We need the feet that carry a robot track off the floor and let it be levelled. Eight go under each track, 2,400 a year.

Take the beam's vertical side face and the top of the floor plate as datums. The beam is a steel box tube with a 10 mm wall; its underside is 39 mm above the plate. It has four M10 threads, 56 apart along the track, at heights of 100 and 144. The floor plate is 20 mm steel, already anchored, with an M16 thread 62 mm out from the beam and 22 mm to the right of the foot's middle, as one faces the beam.

The foot must raise the beam by up to 5 mm and hold it there. Worst loads on one foot are 20 kN down, 10 kN up and 5 kN along the track. A cable trough stands 127 mm out from the beam. Indoors, with grinding dust.

The load comes down the beam's side and meets the floor 62 mm further out, so the foot is an angle bracket that must not fold. At 2,400 a year I cast it in ductile iron in green sand: sole, upright and two side ribs in one piece. The ribs taper from 16 to 10 mm so that they leave the mould.

20 kN at 62 mm is 1,240 Nm. With the upright bearing on the beam near its top, 175 mm up, the lower two M10 screws pull about 7 kN each. Their heads sit in flat counterbores, because the drafted face is not square to them.

For levelling, an M20 thread goes through the 26 mm sole, 44 mm from the M16 hole. The M20 screw pushes on the floor plate to lift the foot, and the M16 screw holds it down. Both lie on one milled pad. Otherwise only the sole and back are faced. The sole reaches 110 mm out and stays clear of the trough.

The two screws alone do not hold a raised beam. To take 5 kN along the track, friction at 0.15 needs a 33 kN push on the floor plate. With 10 kN up on the foot, the M16 screw must then pull 43 kN. Push and pull each act 22 mm from the foot's middle, and together twist the foot on the beam with about 1,690 Nm. The beam's M10 threads, 10 mm deep in mild steel, strip at about 50 kN, so the four screws are tightened to 35 kN each. At 36 mm from their middle they grip about 750 Nm. So each foot comes with slotted steel shims, 60 mm square. They go round the M16 screw under the sole, as thick as the lift, before the trough is set. The M20 screw is then backed off and the M16 screw tightened to 50 kN. On 5 mm of shims it still has 14 mm of thread in the plate. With 10 kN up, 40 kN stays on the shims, and friction holds 6 kN along the track.

The part in build123d (millimetres):

```python
"""Track foot."""

import math
from collections import namedtuple
from functools import cache
from build123d import *

X, Y, Z = Vector(1, 0, 0), Vector(0, 1, 0), Vector(0, 0, 1)
CUT = Mode.SUBTRACT


def facing(way, x=0, y=0, z=0):
    """The plane through a point that looks along way."""
    return Plane((x, y, z), x_dir=Y if abs(way.X) > 0.5 else X, z_dir=way)


def grid(xs, ys):
    return [(x, y) for x in xs for y in ys]


def oblong(x0, x1, y0, y1, r=0):
    return [(x0, y0, r), (x1, y0, r), (x1, y1, r), (x0, y1, r)]


def square(side, r=0):
    return oblong(-side / 2, side / 2, -side / 2, side / 2, r)


Bolts = namedtuple("Bolts", "seat points size length grip")  # seat: the plane under the heads; grip: what they clamp
PITCH = {3: 0.5, 4: 0.7, 5: 0.8, 6: 1, 8: 1.25, 10: 1.5, 12: 1.75, 16: 2, 20: 2.5}  # ISO 261
HEAD = {3: (5.5, 2.5), 4: (7, 3), 5: (8.5, 4), 6: (10, 5), 8: (13, 6), 10: (16, 8), 12: (18, 10), 16: (24, 14), 20: (30, 17)}  # ISO 4762, class 12.9, all fitted with thread locker
CLEAR = {3: 3.4, 4: 4.5, 5: 5.5, 6: 6.6, 8: 9, 10: 11, 12: 13.5, 16: 17.5, 20: 22}  # ISO 273
STOCK = 3
DRAFT = 1.5
FOOT_BOLTS = Bolts(facing(Y, 0, 16, 122), grid((-28, 28), (-22, 22)), 10, 30, 16)
ANCHOR_BOLT = Bolts(facing(Z, -22, 62, 26), [(0, 0)], 16, 45, 26)  # long enough for 5 of shims under the sole
LEVEL_BOLT = Bolts(facing(Z, 22, 62, 50), [(0, 0)], 20, 50, 24)


def sketch(corners, at=Plane.XY):
    """A face through corners (x, y) or (x, y, radius)."""
    edges, ends = [], []
    for before, corner, after in zip(corners[-1:] + corners[:-1], corners, corners[1:] + corners[:1]):
        c = Vector(*corner[:2])
        if len(corner) > 2 and corner[2]:
            u, v = ((Vector(*other[:2]) - c).normalized() for other in (before, after))
            half, r = math.radians(u.get_angle(v)) / 2, corner[2]
            a, b = (c + way * (r / math.tan(half)) for way in (u, v))
            edges.append([Edge.make_three_point_arc(a, c + (u + v).normalized() * (r / math.sin(half) - r), b)])
        else:
            a = b = c
            edges.append([])
        ends.append((a, b))
    for arc, (_, start), (end, _) in zip(edges, ends, ends[1:] + ends[:1]):
        if (end - start).length > 1e-6:
            arc.append(Edge.make_line(start, end))
    return at * Face(Wire([edge for pair in edges for edge in pair]))


def inset(corners, by):
    """The corners of a counter-clockwise outline, moved inward."""
    out = []
    for before, corner, after in zip(corners[-1:] + corners[:-1], corners, corners[1:] + corners[:1]):
        c = Vector(*corner[:2])
        u, v = (c - Vector(*before[:2])).normalized(), (Vector(*after[:2]) - c).normalized()
        moved = c + Z.cross(u + v) * (by / (1 + u.dot(v)))
        r = corner[2] if len(corner) > 2 else 0
        out.append((moved.X, moved.Y, r and max(r - math.copysign(1, u.cross(v).Z) * by, 2)))
    return out


def prism(corners, z0, z1, at=Plane.XY, mode=Mode.ADD):
    extrude(sketch(corners, at.offset(z0)), z1 - z0, dir=at.z_dir, mode=mode)


def discs(d, z0, z1, at=Plane.XY, points=((0, 0),), mode=Mode.ADD):
    add([at * Solid.make_cylinder(d / 2, z1 - z0, Plane((x, y, z0))) for x, y in points], mode=mode)


def drafted(corners, height, at=Plane.XY, edge=0, draft=DRAFT, mode=Mode.ADD):
    """A cast pad that narrows as it rises from the plane, its top edge rounded."""
    top = at.offset(height)
    pad = Solid.make_loft([sketch(corners, at).outer_wire(), sketch(inset(corners, height * math.tan(math.radians(draft))), top).outer_wire()], True)
    add(pad.fillet(edge, pad.faces().sort_by(Axis(top.origin, top.z_dir))[-1].edges()) if edge else pad, mode=mode)


def noted(p, **feature):
    vars(p).setdefault("features", []).append(feature)


def finished(p):
    part = p.part
    part.features = vars(p).get("features", [])
    return part


def faced(p, at, outline=None, height=12):
    """Takes off what stands over the plane: all of it, or within an outline (corners, or a diameter)."""
    if isinstance(outline, (int, float)):
        discs(outline, 0, height, at, mode=CUT)
    else:
        prism(outline or square(3000), 0, height, at, CUT)
    noted(p, kind="face", at=at, outline=outline, height=height)


def drilled(p, at, points, d, depth, kind="hole"):
    """kind: a plain "hole", a "reamed" or "blind reamed" one, a flat "counterbore", or a hole for the "fixture"."""
    discs(d, -depth, 0, at, points, CUT)
    noted(p, kind=kind, at=at, points=points, d=d, depth=depth)


def tapped(p, at, points, size, depth, blind=True, pitch=None):
    """A blind hole's tap drill goes two pitches deeper."""
    pitch = pitch or PITCH[size]
    discs(size, -depth, 0, at, points, CUT)
    if blind:
        discs(round(size - pitch + 0.01, 1), -depth - 2 * pitch, -depth, at, points, CUT)
    noted(p, kind="tapped", at=at, points=points, d=size, depth=depth, blind=blind, pitch=pitch)


def clearance(p, bolts, sunk=0, end=None):
    """The holes that the screws pass through; sunk: a counterbore of that depth over their seat."""
    if sunk:
        drilled(p, bolts.seat.offset(sunk), bolts.points, math.ceil(HEAD[bolts.size][0] * 1.1), sunk, "counterbore")
    drilled(p, bolts.seat, bolts.points, CLEAR[bolts.size], end or bolts.grip)


def threads(p, bolts, wall=0, below=0):
    """The threads that the screws go into: blind, or through a wall; below: what else lies between."""
    depth = wall or math.ceil(bolts.length - bolts.grip - below + 1.5 * PITCH[bolts.size])
    tapped(p, bolts.seat.offset(-bolts.grip - below), bolts.points, bolts.size, depth, not wall)


@cache
def foot_skin():
    with BuildPart() as p:
        floor = facing(Z, z=-STOCK)
        drafted(oblong(-73, 73, -5.5, 110, 8), ANCHOR_BOLT.grip + 2 * STOCK, floor, 3)
        drafted(oblong(-72, 72, -5, 22, 8), 178, floor, 3, 1)
        for x in (-62, 62):
            add(Solid.make_loft([sketch(oblong(x - w, x + w, 5, reach, 3), facing(Z, z=z)).outer_wire() for w, reach, z in ((8, 106, 22), (5, 24, 170))], True))
    return p.part


with BuildPart() as p:
    add(foot_skin())
    faced(p, facing(-Z))
    faced(p, facing(-Y))
    clearance(p, FOOT_BOLTS, 6)
    faced(p, facing(Z, 0, 62, ANCHOR_BOLT.grip), oblong(-40, 40, -18, 18, 12))
    clearance(p, ANCHOR_BOLT)
    threads(p, LEVEL_BOLT, ANCHOR_BOLT.grip)

result = finished(p)
```
